Please design the shaft of an 850 W servo motor, 12,000 a year. z = 0 is the motor's mounting face, positive toward the driven end.

- Driven end: 19 h6, 40 long, tip at z = 58, 6 mm key 32 long, M6 thread in the end.
- Oil seal: lip diameter 24, between z = 0.5 and 7.5.
- Front bearing: bore 25, z = -2.5 to -19.5, fixed both ways.
- Rotor core: bore 28 with an inward tab 4 wide reaching radius 12.8, z = -28 to -78, with a 3 mm ring at each end. All of it is pressed on from the rear.
- Rear bearing: bore 20, z = -87 to -101.
- Encoder: 1:10 cone, 9 mm at z = -107, 13 long, with an M4 thread in the tail.

Loads are 980 N radial at z = 38, 392 N axial either way and 16.2 N m, at up to 3,000 rpm.

Everything is fitted from one end or the other, so the diameters fall away both ways from a 33 mm collar between the front bearing and the core. The collar is the shoulder for both.

C45 is strong enough: the largest nominal bending stress is 48 N m on the 25 mm journal, 31 MPa. It also takes a hardened track for the seal's lip. The shaft is turned from both ends and the seats are then ground, with reliefs 0.25 deep at the two bearing shoulders for the wheel.

A circlip groove at z = -2.5 locks the front bearing against the collar. The core's seat is 28.06 for a press fit, and a straight knurl, which is not drawn, is then raised on it. A 4 mm way takes the tab; the tab alone could carry the peak torque at about 30 MPa. The key's slot is 5.97 wide, for a tight key, and open at the tip. The M6 hole stays 3 mm from its floor.

CAD program (build123d, mm):

```python
"""Shaft."""

import math
from functools import cache
from build123d import *

def lean(depth, angle):
    """How far a sloping line moves over a length; here it gives the depth of a drill's point."""
    return abs(depth) * math.tan(math.radians(angle))


LEAD_IN = 0.5
PITCH = {2: 0.4, 2.5: 0.45, 3: 0.5, 4: 0.7, 5: 0.8, 6: 1.0}
SHAFT_TIP = 58
FRAME_FRONT, FRAME_LENGTH = -12, 88
FRAME_REAR = FRAME_FRONT - FRAME_LENGTH
RIM_REAR = FRAME_REAR - 4.5
DECK = RIM_REAR - 11
SEAL_BORE = 24
FRONT_BEARING = (25, 62, 17, 36.6)
REAR_BEARING = (20, 47, 14, 28.6)
FRONT_SEAT = -2.5  # front faces of the two main bearings
REAR_SEAT = -87
COLLAR_FRONT = FRONT_SEAT - FRONT_BEARING[2]
SHEET, SHEETS = 0.5, 100
STACK = SHEET * SHEETS
STACK_FRONT = -28
STACK_REAR = STACK_FRONT - STACK
CORE_BORE = 28
TAB_WIDTH = 4
TAB_FLOOR = 12.7
RING_T = 3
END_D, END_LENGTH = 18.99, 40
KEY = 6
KEY_LENGTH = 32
KEYWAY_DEPTH = 3.5
KEYWAY = KEY - 0.03  # P9: the key sits tight
END_THREAD, END_DRILL = 16, 21  # M6
COLLAR_D, SHOULDER_D, NECK_D = 33, 25, 11
BEARING_GRIP, CORE_GRIP = 0.01, 0.06  # k5 journals; the core's seat before its straight knurl is raised
CIRCLIP_25 = (23.9, 1.2, 30)
RELIEF_WIDTH, RELIEF_DEPTH = 1.5, 0.25
TAPER_D, TAPER, TAPER_LENGTH, TAPER_MOUTH = 9, 1 / 10, 13, -8.5  # encoder cone 1:10
TAIL_THREAD, TAIL_DRILL = 12, 15


def half_section(points):
    """A face through (radius, z) points, to be revolved about z."""
    with BuildSketch(Plane.XZ) as sketch:
        with BuildLine():
            Polyline(*points, close=True)
        make_face()
    return sketch.sketch


def tapped_hole(size, thread, drill, point=31):
    """A blind tapped hole that enters at z = 0 and runs down, ending in the drill's point."""
    core = (size - PITCH[size]) / 2
    with BuildPart() as hole:
        revolve(half_section([(0, 0), (size / 2, 0), (size / 2, -thread), (core, -thread), (core, -drill), (0, -drill - lean(core, point))]), Axis.Z)
    return hole.part


CORE_FRONT, CORE_REAR = STACK_FRONT + RING_T, STACK_REAR - RING_T - 1
END_SHOULDER, SEAL_SHOULDER = SHAFT_TIP - END_LENGTH, FRONT_SEAT + 3
JOURNAL_END = REAR_SEAT - REAR_BEARING[2] - 0.5
TAPER_ROOT, TAIL_END = DECK - TAPER_MOUTH + 2, DECK - TAPER_MOUTH - TAPER_LENGTH
CLIP_GROOVE = (FRONT_SEAT, FRONT_SEAT + CIRCLIP_25[1] + 0.1)
FRONT_SEATS = [(END_D, SHAFT_TIP, END_SHOULDER), (SEAL_BORE, END_SHOULDER, SEAL_SHOULDER), (FRONT_BEARING[0] + BEARING_GRIP, SEAL_SHOULDER, COLLAR_FRONT)]
REAR_SEATS = [(NECK_D, TAPER_ROOT, JOURNAL_END), (REAR_BEARING[0] + BEARING_GRIP, JOURNAL_END, REAR_SEAT), (SHOULDER_D, REAR_SEAT, CORE_REAR), (CORE_BORE + CORE_GRIP, CORE_REAR, CORE_FRONT)]
RELIEFS = [(d, end, end + math.copysign(RELIEF_WIDTH, start - end)) for d, start, end in (FRONT_SEATS[2], REAR_SEATS[1])]


def taper_radius(z, grip=BEARING_GRIP):
    return (TAPER_D + grip - TAPER * (DECK - TAPER_MOUTH - z)) / 2


def stepped_line(seats):
    """Each seat begins with a lead-in."""
    line = []
    for d, start, end in seats:
        edge = 0.4 if d == FRONT_SEATS[2][0] else LEAD_IN
        line += [(d / 2 - edge, start), (d / 2, start + math.copysign(edge, end - start)), (d / 2, end)]
    return line


SHAFT_FRONT_LINE = [*stepped_line(FRONT_SEATS), (COLLAR_D / 2, COLLAR_FRONT), (COLLAR_D / 2, CORE_FRONT)]
SHAFT_REAR_LINE = [(taper_radius(TAIL_END) - 0.3, TAIL_END), (taper_radius(TAIL_END + 0.3), TAIL_END + 0.3), (taper_radius(TAPER_ROOT), TAPER_ROOT), *stepped_line(REAR_SEATS)]
KEYWAY_END, TAB_WAY_END = SHAFT_TIP - KEY_LENGTH, STACK_FRONT


@cache
def make_shaft():
    with BuildPart() as shaft:
        revolve(half_section([(0, SHAFT_TIP), *SHAFT_FRONT_LINE, *SHAFT_REAR_LINE[::-1], (0, TAIL_END)]), Axis.Z)
        for floor, start, end in [(d / 2 - RELIEF_DEPTH, a, b) for d, a, b in RELIEFS] + [(CIRCLIP_25[0] / 2, *CLIP_GROOVE)]:
            revolve(half_section([(floor, start), (floor + 1, start), (floor + 1, end), (floor, end)]), Axis.Z, mode=Mode.SUBTRACT)
        # Keyway, open at the tip; the way for the laminations' tabs
        for floor, width, closed, opened in ((END_D / 2 - KEYWAY_DEPTH, KEYWAY, KEYWAY_END, SHAFT_TIP + KEY), (TAB_FLOOR, TAB_WIDTH, TAB_WAY_END, REAR_SEAT)):
            with BuildSketch(Plane.YZ.offset(floor)):
                with Locations((0, (closed + opened) / 2)):
                    SlotCenterToCenter(abs(opened - closed), width, rotation=90)
            extrude(amount=KEY, mode=Mode.SUBTRACT)
        with Locations((0, 0, SHAFT_TIP)):
            add(tapped_hole(6, END_THREAD, END_DRILL), mode=Mode.SUBTRACT)
        with Locations(Location((0, 0, TAIL_END), (180, 0, 0))):
            add(tapped_hole(4, TAIL_THREAD, TAIL_DRILL), mode=Mode.SUBTRACT)
    return shaft.part


result = make_shaft()
```
